Twenty wires of stainless 304, 3 mm thick, run inward like spokes over a fan inlet and stop 32 mm from the axis. Their ends are sharp and loose. Give me the centre piece that joins and covers them.

The wires lie flat in one plane, 18 degrees apart. Their outer side is the datum; your part rests on it and may stand up to 20 mm proud. It must not cover more than 50 mm radius, or it takes air from the inlet. A hand may push on it with 50 N, and twigs slide across it. It sees rain, spray mist and a daily hosing, in plain view at the back of the machine. We build 30 machines a year.

Two jobs set the shape: a flat edge to fasten to every wire, and a middle that stands clear of their ends. I make it a shallow dome with a flat rim, 90 mm across, spun from 1.5 mm stainless 304.

The rim is flat from about 39 to 45 mm radius. Each wire therefore crosses some 6 mm of it, enough for a resistance weld, and runs on 7 mm further to end under the dome, where nobody can catch a sleeve on it. The dome rises 12 mm. That stiffens the thin sheet against a push in the middle, and twigs slide off its rounded crown.

Steel of the same grade as the wires welds cleanly and needs no coating. For 30 pieces a year spinning needs only a small former, where pressing would need a die. Tumbling takes the burr off the edge.

The part in CadQuery (millimetres):

```python
"""Guard disc. A shallow dome with a flat rim, drawn crown down: z = 0 is its crown, and the rim rests on the wires' outer side at z = 13.5."""

import math
import cadquery as cq

GUARD_DISC = (90, 1.5)
DOME_RADII, DOME_H, DOME_BLENDS = (20, 37), 12, (45, 4)


def outline(corners):
    """A polygon; a corner (x, y, r) is rounded by r."""
    points = [c[:2] for c in corners]
    sketch = cq.Sketch().polygon([*points, points[0]])
    for x, y, *r in corners:
        if r:
            corner = cq.selectors.NearestToPointSelector((x, y, 0))
            sketch = sketch.vertices(corner).fillet(r[0]).reset()
    return sketch


def turned(profile):
    """Revolves (radius, z) corners about z."""
    return cq.Workplane("XZ").placeSketch(outline(profile)).revolve(360, (0, 0, 0), (0, 1, 0))


(d, t), (knee, foot), (crown, blend) = GUARD_DISC, DOME_RADII, DOME_BLENDS
shift = t * math.tan(math.atan2(DOME_H, foot - knee) / 2)
disc = turned(
    [
        (0, 0),
        (knee + shift, 0, crown + t),
        (foot + shift, DOME_H, blend),
        (d / 2, DOME_H),
        (d / 2, DOME_H + t),
        (foot, DOME_H + t, blend + t),
        (knee, t, crown),
        (0, t),
    ]
)

result = disc
```
